An M10 bolt, tightened from below to 15 kN, holds an ankle adapter down on the beech keel of a prosthetic foot, and this part passes the bolt's force into the wood, which dents at 7 to 10 MPa. Taking heights down from the ankle axis, the adapter's barrel rests on the wood at 13 mm, its 16 mm stem ends at 22 mm in a 17 mm bore, the keel's underside is at 33 mm and flat for 24 mm all round the bolt, and the tread is at 45 mm; at least 10 mm of wood must stay under the barrel. The bolt has a 16 by 10 mm head on a 20 by 2 mm washer, which at rest must stay 5 mm or more above the tread, and it is retightened as the wood settles. Damp reaches the part, and 5,000 are made a year.

A flat 3 mm plate under the keel would put the bolt's head at 48 mm, 3 mm below the tread. The plate therefore has a hollow hub that goes up into the wood. It is 36 mm across and stands 10 mm above a flange of 48 by 3 mm. The washer and most of the head sit in a 21 mm bore, and the head ends at 39 mm, 6 mm above the tread.

The hub's top lies at 23 mm. That leaves 10 mm of wood under the barrel and 1 mm under the stem, so the bolt can be retightened until the wood has settled by 1 mm.

Hub and flange together bear on about 1,340 mm², or 11 MPa. The wood beds in slightly, and the clamp must be checked later. The 4 mm roof sees 15,000 / (π × 20 × 4) = 60 MPa of shear round the washer. Bending loads it harder: I estimate about 190 MPa, against a yield of 240, still to be tested.

Aluminium 6061-T6 carries this at low mass. The part is round, so it is turned from bar, then anodised against damp.

CAD program (FreeCAD, mm):

```python
"""Bolt plate, drawn hub up: Z = 0 is the flange's underside, 36 mm below the ankle axis.

The constants ANKLE_Z, BELLY_Z, PLATE_Z, STEM_Z and HEAD_Z count up from a level 55 mm below that axis.
"""

import FreeCAD as App
import Part
from FreeCAD import Vector
import math

ANKLE_Z, SEAT_R = 55, 13                          # half-round seat; a one-bolt adapter with a 26 mm barrel is assumed
STEM_L = 9
TAKE_UP = 1                                       # under the stem, so that the bolt always draws the barrel into its seat
BELLY_Z = 22
BOLT_HOLE = 11                                    # ISO 273 clearance for M10; the bolt takes 30 N m and threadlocker
PLATE_D, PLATE_T = 48, 3                          # the bolt plate's flange spreads the bolt's pull over the keel's belly
HUB_D = 36
HUB_ROOF = 4
HEAD_ROOM_D = 21                                  # takes an ISO 7089 washer and most of an ISO 4762 M10 head, which ends 6 above the tread
PLATE_CHAMFER, PLATE_ROOT_R = 0.4, 0.8
PLATE_Z = BELLY_Z - PLATE_T
STEM_Z = ANKLE_Z - SEAT_R - STEM_L - TAKE_UP
HEAD_Z = STEM_Z - HUB_ROOF

# A flange with a hollow hub, which takes the bolt's head up into the keel, out of the heel's travel
# Roof and flange clamp the keel against the barrel. The adapter's stem stays clear, so the bolt can be retightened
hole, room, hub, rim = BOLT_HOLE / 2, HEAD_ROOM_D / 2, HUB_D / 2, PLATE_D / 2
ceiling, top = HEAD_Z - PLATE_Z, STEM_Z - PLATE_Z
c, r = PLATE_CHAMFER, PLATE_ROOT_R
outline = Part.makePolygon([Vector(x, 0, z) for x, z in (
    (hub, PLATE_T + r), (hub, top - c), (hub - c, top),
    (hole, top), (hole, ceiling), (room, ceiling),
    (room, c), (room + c, 0),
    (rim - c, 0), (rim, c),
    (rim, PLATE_T - c), (rim - c, PLATE_T),
    (hub + r, PLATE_T),
)])
mid = r * (1 - math.sqrt(0.5))
root = Part.Arc(Vector(hub + r, 0, PLATE_T), Vector(hub + mid, 0, PLATE_T + mid), Vector(hub, 0, PLATE_T + r)).toShape()
section = Part.Face(Part.Wire(outline.Edges + [root]))
plate = section.revolve(Vector(0, 0, 0), Vector(0, 0, 1), 360)

result = plate
Part.show(result)
```
